Job: the end piece of a bent cable tube on a bicycle brake. It pushes on a steel wall with the full 200 N of the cable, yet the rider must be able to pull it out by hand to free the wheel.

The wall is 1.5 mm thick, with a 5.3 mm hole and a 2 mm slot running up from it to the edge. The tube arrives from behind, 4 mm outside, and gets fixed in this piece for good. A loose plastic liner in the tube, 2.7 mm outside, must not creep out past it. The 1.5 mm cable runs through the middle. In front of the wall a rubber sleeve pushes on and has to grip over about 4 mm. It sees water and salt, and 300,000 are needed a year.

A flange takes the push and a smooth spigot does the locating, all round one axis, so it can be cold formed from 5052-H32 aluminium and pierced.

The spigot is 5 mm in diameter, 0.3 mm under the hole and far too wide for the slot. It is 6.8 mm long: 1.5 mm in the wall, 4 mm beyond at the full 5 mm for the sleeve, and a last 1.3 mm coned to lead both in. With the cone taken out of the sleeve's 4 mm, only 2.7 mm would have the full 5 mm, and the sleeve would grip over little more than that. It has no barb or groove, so it draws back without catching.

The flange is 7.4 mm across and 2 mm thick. Its flat ring outside the hole, less the slot, is about 14.7 mm²: 200 / 14.7 ≈ 14 MPa.

Behind it a 5.4 mm barrel is crimped on the tube. The socket is 4.1 mm wide and 3.8 mm deep, with a small lead-in. From its floor the bore narrows to 2 mm, which passes the cable and stops the liner.

The model, in FreeCAD:

```python
"""Nose. Barrel, flange, and a smooth spigot that draws out of the wall without catching."""

import math

import FreeCAD as App
import Part
from FreeCAD import Vector

NOODLE_D = 4
NOSE_D, NOSE_FLANGE, NOSE_BARREL, NOSE_L, NOSE_SOCKET, NOSE_BORE = 5, (7.4, 2), (5.4, 3), 11.8, 3.8, 2
NOSE_SEAT = NOSE_BARREL[1] + NOSE_FLANGE[1]
CRIMP_BORE, LEAD_IN = NOODLE_D + 0.1, 0.3  # slides over the plated tube

(barrel, h), flange, r = NOSE_BARREL, NOSE_FLANGE[0] / 2, NOSE_D / 2
c = math.cos(math.radians(45))

profile = Part.Wire([
    Part.makePolygon([
        Vector(barrel / 2, 0, 0),
        Vector(barrel / 2, 0, h),
        Vector(flange - 0.4, 0, h),
    ]),
    Part.Arc(
        Vector(flange - 0.4, 0, h),
        Vector(flange - 0.4 + 0.4 * c, 0, h + 0.4 - 0.4 * c),
        Vector(flange, 0, h + 0.4),
    ).toShape(),
    Part.makeLine(Vector(flange, 0, h + 0.4), Vector(flange, 0, NOSE_SEAT - 0.2)),
    Part.Arc(
        Vector(flange, 0, NOSE_SEAT - 0.2),
        Vector(flange - 0.2 + 0.2 * c, 0, NOSE_SEAT - 0.2 + 0.2 * c),
        Vector(flange - 0.2, 0, NOSE_SEAT),
    ).toShape(),
    Part.makePolygon([
        Vector(flange - 0.2, 0, NOSE_SEAT),
        Vector(r, 0, NOSE_SEAT),
        Vector(r, 0, NOSE_L - 1.3),  # the sleeve grips the 4 mm between the wall and this cone
        Vector(r - 0.6, 0, NOSE_L),
        Vector(NOSE_BORE / 2, 0, NOSE_L),
        Vector(NOSE_BORE / 2, 0, NOSE_SOCKET),
        Vector(CRIMP_BORE / 2, 0, NOSE_SOCKET),
        Vector(CRIMP_BORE / 2, 0, LEAD_IN),
        Vector(CRIMP_BORE / 2 + LEAD_IN, 0, 0),
        Vector(barrel / 2, 0, 0),
    ]),
])
nose = Part.Face(profile).revolve(Vector(0, 0, 0), Vector(0, 0, 1), 360)

result = nose
Part.show(result)
```
